The front sleeve of a keyless drill chuck closes three jaws onto the bit as the user turns the chuck by hand. Distances are forward from its joint with the chuck's base.

- Base: a 28 mm flange at 0 and a spigot with an M24 × 1 outside thread from 1.5 to 6.5 mm.
- Jaws: their backs slope at 25° to the axis. Closed, the slope starts at 7.3 mm radius, 26.6 mm forward, and the tips are at 35.5 mm and should stand out. Open, the jaws sit 8.5 mm further back in the sleeve and reach 22.5 mm across.
- A loose plate behind the jaws, 22.5 mm across and 2 mm thick, slides between 6.5 and 17 mm and needs guiding.
- Shanks up to 8.5 mm pass through the front.
- In a jam the jaws push forward with about 1.5 kN.
- Bare, dusty hands must be able to grip it. 30,000 a year.

Everything inside is round and on one axis, so I turn the shell from free-cutting steel, bore it from the open end and zinc plate it.

The inner cone has the jaws' 25° half angle and runs out to a 10 mm mouth, which passes an 8.5 mm shank. Behind the cone is a 23 mm bore. That clears the open jaws by about 0.25 mm a side and guides the plate with the same gap. The M24 × 1 thread takes the first 8 mm, with a chamfer to start it.

At 32 mm long, the shell lets the closed jaws stand out by 3.5 mm. Outside it matches the base's 28 mm flange for 16.5 mm, then tapers to 17 mm at the nose. The straight part has a crossed knurl 0.3 mm deep for the fingers. Under the knurl the threaded wall is 1.7 mm thick, and 1.5 kN over its 137 mm² is 11 MPa.

CAD program (build123d, mm):

```python
"""Chuck shell."""

from math import radians, tan
from build123d import *

CHAMFER = 0.5
TIP_CHAMFER = 0.75
CHUCK_D = 28
SHELL_LENGTH = 32
KNURL_LENGTH = 16.5
NOSE_D = 17
NOSE_BORE = 10
NOSE_LAND = 0.5
KNURL_TEETH, KNURL_DEPTH, KNURL_TWIST = 36, 0.3, 52
SHELL_THREAD = 24
SHELL_PITCH = 1
SHELL_THREAD_LENGTH = 8
CONE_ANGLE = 25
CONE_SLOPE = tan(radians(CONE_ANGLE))


def section(*points):
    """A half section through (radius, z) points, to revolve about Z."""
    with BuildSketch(Plane.XZ) as sketch:
        with BuildLine():
            Polyline(*points, close=True)
        make_face()
    return sketch.sketch


def rim(part, z):
    """The outermost round edge at height z."""
    return part.edges().filter_by(GeomType.CIRCLE).filter_by_position(Axis.Z, z - 0.01, z + 0.01).sort_by(SortBy.RADIUS)[-1]


def cone_at(r):
    """Where the shell's inner cone has that radius."""
    return SHELL_LENGTH - NOSE_LAND - (r - NOSE_BORE / 2) / CONE_SLOPE


bore, mouth = (SHELL_THREAD - SHELL_PITCH) / 2, NOSE_BORE / 2
outside = [(CHUCK_D / 2, 0), (CHUCK_D / 2, KNURL_LENGTH), (NOSE_D / 2, SHELL_LENGTH)]
with BuildPart() as shell:
    revolve(section(*outside, (mouth, SHELL_LENGTH), (mouth, cone_at(mouth)), (bore, cone_at(bore)), (bore, TIP_CHAMFER), (bore + TIP_CHAMFER, 0)), Axis.Z)
    Hole(SHELL_THREAD / 2, SHELL_THREAD_LENGTH)
    chamfer(rim(shell, 0), CHAMFER)
    with BuildSketch(mode=Mode.PRIVATE) as knurl:
        with PolarLocations(CHUCK_D / 2 + KNURL_DEPTH, KNURL_TEETH, 90 / KNURL_TEETH):
            RegularPolygon(2 * KNURL_DEPTH, 4)
    for hand in (1, -1):
        add([Solid.extrude_linear_with_rotation(vee, (0, 0, 0), (0, 0, KNURL_LENGTH + 1), hand * KNURL_TWIST) for vee in knurl.faces()], mode=Mode.SUBTRACT)

result = shell.part
```
